Six of these hold a flat solar panel off a satellite's rear wall. Datum: the panel screw's axis, on the wall's face.

The panel's back lies 45 mm above the wall. An M5 screw comes down through it on the datum axis and reaches 10 mm past its back. The wall is 10 mm aluminium at this spot and can be tapped where you like.

The feet stand at 0 and ±236 mm across, and ±126 mm up and down, from the pattern's centre. The panel, also aluminium, runs up to 100 K hotter or colder than the wall, so the farthest feet, 268 mm out, must let it move 0.63 mm along the line to that centre.

Launch loads per foot: 200 N toward or away from the wall, and 400 N in the panel's plane, square to the line to the centre.

Yearly need: 30.

The foot must yield in one direction and hold in the other two. A thin blade does that if it faces the pattern's centre. The foot is therefore a Z: a 4 mm flange on the wall, an upright blade, and an 8 mm pad tapped M5 under the panel.

The blade is 1.2 mm thick, 26 wide and, between its radii, 26 high. Moved by 0.63 mm, it sees at most 3 × 71,700 × 0.63 × 1.2 / 26² = 241 MPa and pushes back with at most 115 N. In its own plane 400 N at the panel bends its root with 400 × 41 / 135 = 121 MPa.

I choose 7075-T6, whose 503 MPa yield leaves room for both and for many thermal cycles. The whole profile is milled from the side in one set-up, with 3.5 mm radii where the blade meets flange and pad.

Two M4 screws hold the flange, outward of the blade, where the panel's pad doesn't cover them.

The model, in CadQuery:

```python
"""Panel foot."""

import cadquery as cq

CLEARANCE = {3: 3.4, 4: 4.5, 5: 5.5, 6: 6.6}
BUS_D = 430
CENTRE_Y = 260
FOOT_W, FOOT_FLANGE, FOOT_PAD, FOOT_BLADE, FOOT_REACH = 26, 4, 8, 1.2, 22

FOOT_SCREWS = [(FOOT_REACH - 5, y) for y in (-7, 7)]
FOOT_SCREW_D = 4
PANEL_SCREW_D = 5


def make_panel_foot():
    """A Z whose thin blade faces the middle of all six, and gives way as the panel grows in the sun."""
    height, near, far = CENTRE_Y - BUS_D / 2, 6, 6 + FOOT_BLADE
    concave_corners = cq.selectors.NearestToPointSelector(
        (far, 0, FOOT_FLANGE)
    ) + cq.selectors.NearestToPointSelector((near, 0, height - FOOT_PAD))
    foot = (
        cq.Workplane("XZ")
        .polyline(
            [
                (near, 0),
                (FOOT_REACH, 0),
                (FOOT_REACH, FOOT_FLANGE),
                (far, FOOT_FLANGE),
                (far, height),
                (-8, height),
                (-8, height - FOOT_PAD),
                (near, height - FOOT_PAD),
            ]
        )
        .close()
        .extrude(FOOT_W / 2, both=True)
        .edges(concave_corners)
        .fillet(3.5)
    )
    pass_holes = (
        cq.Workplane("XY", origin=(0, 0, -0.5))
        .pushPoints(FOOT_SCREWS)
        .circle(CLEARANCE[FOOT_SCREW_D] / 2)
        .extrude(FOOT_FLANGE + 1.5)
    )
    tap_hole = (
        cq.Workplane("XY", origin=(0, 0, height - FOOT_PAD - 0.5))
        .circle(PANEL_SCREW_D / 2)
        .extrude(FOOT_PAD + 1.5)
    )
    return foot.cut(pass_holes).cut(tap_hole)


result = make_panel_foot()
```
